- The dark face of a toy robot's head. It hides the eye lamps and lets only their light figures show.
- Datum: the head's seam plane, and the line through the eye centres, which lie 9.5 mm each side of the middle.
- Face opening, measured 24 mm ahead of the seam: 40.6 mm wide, from 16.7 below to 12.4 above the eyes. It narrows forward by 1° a side.
- The face around it curves, about 28 mm ahead of the seam at the middle and 21 mm at the opening's sides.
- Two screw seats in the head, for 2.3 mm tapping screws, 15 mm ahead, 9.5 each side and 21.6 below the eyes.
- Light guides from behind: two arcs per eye, 1.3 mm wide on a 4.8 mm radius. Their carrier plate lies 13.5 mm ahead.
- Edges of two head plates, 13.4 mm ahead, lie behind the sides.
- Children press on it. 100,000 a year.

The visor has to block light, fill a tapered opening and stand a thumb's push. I mould it in black ABS, which is opaque at 1.5 mm.

It is a cup, not a flat pane: a 1.5 mm front with side walls that run back to 13.5 mm ahead of the seam. There the rim stands only 0.1 mm from the head's plates, so a push on the sides goes into them and not into the screws. The hollow leaves room for the lamps.

Its outline is 0.1 mm smaller than the opening all round and has the same 1° taper, which is also its draft. The front follows the face 0.3 mm below the surface, so small moulding differences do not leave a proud edge.

Four arc slots, 1.45 mm wide, clear the 1.3 mm light guides. Two lugs, 1.5 mm thick, reach down behind the face to the screw seats, so no screw shows.

The part in build123d (millimetres):

```python
"""Visor. The head's seam plane is y = 0 and ahead is -y; z is up, with the eye centres at z = 292.6."""

import math
from functools import cache
from build123d import *

THIN = 1.5  # wall of the small shells and inserts
FINE = 1.0  # taper of the opening and the visor, in degrees a side
SEAM = 0.3  # the chamfer on each rim that makes a seam show
FIT = 0.1  # between moulded pieces that sit in each other
FREE = 99  # marks a corner that is rounded right up to its neighbours
CLEAR = 2.5
TORSO_TOP = 260.3
CHIN = TORSO_TOP  # height of the head's lower edge at the seam
FACE = [[(x, d, CHIN + 0.026 * d) for x, d in ((19, 0), (18.5, 9), (13.8, 21.6), (10.8, 23))],
        [(22.6, 0, 266), (22.2, 10, 266), (15.6, 24.3, 266), (12.5, 25.6, 266)],
        [(24, 0, 274.8), (23.8, 11, 274.4), (19, 25.4, 277.9), (10.5, 28.2, 274.4)],
        [(23.8, 0, 275.6), (23.2, 10.8, 275.2), (18.4, 24.9, 278.6), (10, 27.8, 275.1)],
        [(25.2, 0, 292), (24.9, 13, 292), (19.6, 27.2, 292), (7, 29.2, 292)],
        [(23, 0, 304.5), (22.7, 11, 304.5), (17.4, 23.4, 304.5), (6, 25.6, 304.5)],
        [(17.5, 0, 313.2), (17.2, 7, 313), (12.6, 15.3, 312.7), (4.5, 16.8, 312.7)],
        [(x, d, 314.9 - 0.04 * d) for x, d in ((10.5, 0), (10.2, 3.5), (7.5, 7.5), (3, 8.3))]]
SKULL = [[(x, d, CHIN + 0.026 * d) for x, d in ((19, 0), (18.5, 7), (14, 14), (5, 16))],
         [(22.6, 0, 266), (22, 8, 266), (16, 16.3, 266), (6, 18.6, 266)],
         [(24, 0, 274.8), (23.4, 8.5, 274.8), (17, 18.4, 274.8), (6, 21.8, 274.8)],
         [(23.8, 0, 275.6), (23.4, 8.6, 275.6), (17.1, 18.6, 275.6), (6, 22.1, 275.6)],
         [(25.2, 0, 292), (24.6, 9.5, 292), (17.6, 21.6, 292), (6.5, 25.8, 292)],
         [(23, 0, 304.5), (22.4, 8, 304.5), (16, 18.3, 304.5), (6, 21.8, 304.5)],
         [(17.5, 0, 313.2), (17.1, 5.5, 313), (12.4, 12.6, 312.7), (4.5, 14.6, 312.7)],
         [(x, d, 314.9 - 0.04 * d) for x, d in ((10.5, 0), (10.2, 3), (7.5, 6.3), (3, 7))]]
VISOR = [(0, 275.9), (11.8, 276.3), (17.3, 279), (18.3, 281), (19.6, 290.5), (20.3, 298.7), (18.2, 301.7), (14.7, 305), (7.5, 302.8), (0, 302.7)]
VISOR_BASE, EYE_SCREWS = -15, [(9.5, 271), (-9.5, 271)]
EYES, EYE_R, EYE_W, EYE_ARCS = [(9.5, 292.6), (-9.5, 292.6)], 4.8, 1.1, [(14, 166), (202, 338)]
Z = Vector(0, 0, 1)


def slope(degrees):
    return math.tan(math.radians(degrees))


def eased(points, rounds, closed):
    """A polyline with its corners rounded over the given lengths: the control points of each straight and each curve."""
    legs, spans = [], []
    for i in range(len(points) - (not closed)):
        a, b, ra, rb = points[i], points[(i + 1) % len(points)], rounds[i], rounds[(i + 1) % len(points)]
        fa, fb = (min(r / (b - a).length, 0.4) for r in (ra, rb))
        fa = fa if ra != FREE else 0.5 if rb == FREE else 1 - fb
        fb = fb if rb != FREE else 1 - fa
        legs.append((a + (b - a) * fa, b + (a - b) * fb, FREE not in (ra, rb)))
    for i, (start, end, straight) in enumerate(legs):
        spans += [[legs[i - 1][1], points[i], start]] * bool(rounds[i]) + [[start, end]] * straight
    return spans


def facing(points, inside):
    """The normal of a flat outline, turned toward a point."""
    normal = sum((a.cross(b) for a, b in zip(points, [*points[1:], points[0]])), Vector()).normalized()
    return normal * math.copysign(1, normal.dot(inside - points[0]))


def moved_in(rows, closed, depth, ends, rim):
    """Sections moved inward: their flanks by depth, their flat ends by ends, their rim on the parting by rim."""
    count, centre = len(rows[0]), sum((p for row in rows for p in row), Vector()) / (len(rows) * len(rows[0]))
    parting = facing(rows[0] if closed else [row[0] for row in rows] + [row[-1] for row in rows[::-1]], centre)
    caps = {i: facing(rows[i], centre) for i in (0, len(rows) - 1)}
    normals = {(i, j): [((rows[i + a][j] - p).cross(row[(j + b) % count] - p) * a * b).normalized() for a in (-1, 1) for b in (-1, 1)
                        if 0 <= i + a < len(rows) and (closed or 0 <= j + b < count)] for i, row in enumerate(rows) for j, p in enumerate(row)}
    way = math.copysign(1, sum(n.dot(centre - rows[i][j]) for (i, j), some in normals.items() for n in some))

    def shifted(i, j):
        on_rim = i == 0 if closed else j in (0, count - 1)
        flats = [(parting, rim)] * on_rim + ([(caps[i], ends)] if i in caps and not (closed and on_rim) else [])
        move = Vector()
        for step in range(18):
            if step < 10:
                move += sum((n * (way * depth - n.dot(move)) for n in normals[i, j]), Vector()) * (1.5 / len(normals[i, j]))
            for normal, far in flats:
                move += normal * (far - normal.dot(move))
        return rows[i][j] + move

    return [[shifted(i, j) for j in range(count)] for i in range(len(rows))], parting, centre


def lofted(rows, across, along, wall=0.0, edge=1.0, closed=False, seam=True):
    """A half body lofted through sections, with its creases rounded by across (within a section) and along (between sections).
    The sections are arches that stand on the parting, or closed rings of which the first lies in it. Flat ends get the edge radius.
    With wall it is the room inside, which runs on past the parting."""
    rows = [[Vector(p) for p in row] for row in rows]
    across, along = list(across) if closed else [0, *across, 0], [0, *along, 0]
    if wall:
        rows, edge = moved_in(rows, closed, wall, wall, -0.8)[0], min(edge, 0.6)
    inner, parting, centre = moved_in(rows, closed, 2.5 * edge, 0, 0)
    rows, along = [*rows, inner[-1]], [*along[:-1], edge, 0]
    if not closed:
        rows, along = [inner[0], *rows], [0, edge, *along[1:]]
    if seam and not wall:
        lifted = lambda p, q: p + (q - p) * (0.8 * SEAM / parting.dot(q - p))
        drawn_in = lambda p, q: p + (q - p - parting * parting.dot(q - p)).normalized() * SEAM
        if closed:
            rows, along = [[drawn_in(p, centre) for p in rows[0]], [lifted(p, q) for p, q in zip(*rows[:2])], *rows[1:]], [0, *along]
        else:
            rows, across = [[drawn_in(r[0], r[-1]), lifted(r[0], r[1]), *r[1:-1], lifted(r[-1], r[-2]), drawn_in(r[-1], r[0])] for r in rows], [0, *across, 0]
    strips = [[eased(column, along, False)[not closed:-1] for column in zip(*spans)] for spans in zip(*(eased(row, across, closed) for row in rows))]
    faces = [Face.make_bezier_surface([list(line) for line in patch]) for strip in strips for patch in zip(*strip)]
    curve = lambda points: Edge.make_bezier(*points) if len(points) > 2 else Edge.make_line(*points)
    borders = [[[line[k][k] for line in strip] for strip in strips] for k in (0, -1)]
    chords = [] if closed else [[border[0][0], border[-1][-1]] for border in borders]
    flats = borders if closed else [borders[0] + chords[:1], borders[1] + chords[1:], strips[0][0] + strips[-1][-1] + chords]
    return Solid(Shell(faces + [Face(Wire([curve(span) for span in flat])) for flat in flats]))


def set_back(outline, far):
    """An outline with each side moved inward."""
    corners = [Vector(a, b) for a, b, *_ in outline]
    turn = math.copysign(1, sum(p.cross(q).Z for p, q in zip(corners, corners[1:] + corners[:1])))
    sides = [Z.cross(q - p).normalized() * turn for p, q in zip(corners, corners[1:] + corners[:1])]
    return [tuple(p + (m + n) * (far / (1 + m.dot(n))))[:2] for p, m, n in zip(corners, sides[-1:] + sides, sides)]


def front_plane(y):
    """For sketches in x and z."""
    return Plane.XZ.offset(-y)


def outline_face(outline, radius=0.0):
    with BuildSketch() as sketch:
        Polygon(*outline, align=None)
        if radius:
            fillet(sketch.vertices(), radius)
    return sketch.face()


def prism(outline, plane, amount, draft=FINE, radius=0.0):
    """An outline drawn on a plane and extruded, narrowing by its draft; a negative draft widens it."""
    if isinstance(outline, Face):
        face = plane * outline
        face = face if face.normal_at().dot(plane.z_dir) * amount > 0 else -face
        return Solid.extrude_taper(face, plane.z_dir * amount, draft) if draft else Solid.extrude(face, plane.z_dir * amount)
    lean = abs(amount) * slope(draft)
    if not draft:
        return Solid.extrude(plane * outline_face(outline, radius), plane.z_dir * amount)
    if radius:
        ends = [(plane, outline, radius), (plane.offset(amount), set_back(outline, lean), max(radius - lean, 0.1))]
        return Solid.make_loft([(at * outline_face(*shape)).outer_wire() for at, *shape in ends], True)
    near, far = [[at.from_local_coords(tuple(p)) for p in points] for at, points in ((plane, outline), (plane.offset(amount), set_back(outline, lean)))]
    flanks = [[near[i - 1], near[i], far[i], far[i - 1]] for i in range(len(near))]
    return Solid(Shell([Face(Wire.make_polygon(points)) for points in (near, far, *flanks)]))


def both_sides(half):
    """A whole outline from its half at +x."""
    return [*half, *[(-p[0], *p[1:]) for p in half[::-1] if p[0]]]


def arches(halves, side):
    return [[(x, side * d, z) for x, d, z in both_sides(row)] for row in halves]


def eyelets(spots, down_to, y, thick):
    """Lugs that lie under the screws."""
    with BuildSketch() as lugs:
        for x, z in spots:
            with Locations((x, (z + down_to) / 2)):
                SlotCenterToCenter(abs(z - down_to), 6.4, rotation=90)
            with Locations((x, z)):
                Circle(CLEAR / 2, mode=Mode.SUBTRACT)
    return [prism(face, front_plane(y), -thick, 0) for face in lugs.faces()]


@cache
def head_core(side, wall=0.0):
    return lofted(arches(FACE if side < 0 else SKULL, side), [FREE] * 6, [FREE, 0.3, 0.3, FREE, FREE, FREE], wall, 1)


def visor_prism(gap=0.0, start=-8.0):
    return prism(set_back(both_sides(VISOR), gap - (start + 24) * slope(FINE)), front_plane(start), start + 33)


def eye_arcs(width, y, amount, draft):
    with BuildSketch() as arcs:
        for eye in EYES:
            for start, end in EYE_ARCS:
                SlotArc(Edge.make_circle(EYE_R, Plane((*eye, 0)), start, end), width)
    return [prism(face, front_plane(y), amount, draft) for face in arcs.faces()]


def visor_room(wall):
    return visor_prism(FIT + wall, VISOR_BASE + 2.5) & head_core(-1, 0.3 + wall)


@cache
def make_visor():
    """Opaque; the eyes shine through its four arcs."""
    with BuildPart() as visor:
        add(visor_prism(FIT, VISOR_BASE + THIN) & head_core(-1, 0.3))
        add(eyelets(EYE_SCREWS, 276.7, VISOR_BASE, THIN))
        add([visor_room(THIN), *eye_arcs(EYE_W + 0.35, -20, 12, 0)], mode=Mode.SUBTRACT)
    return visor.part


result = make_visor()
```
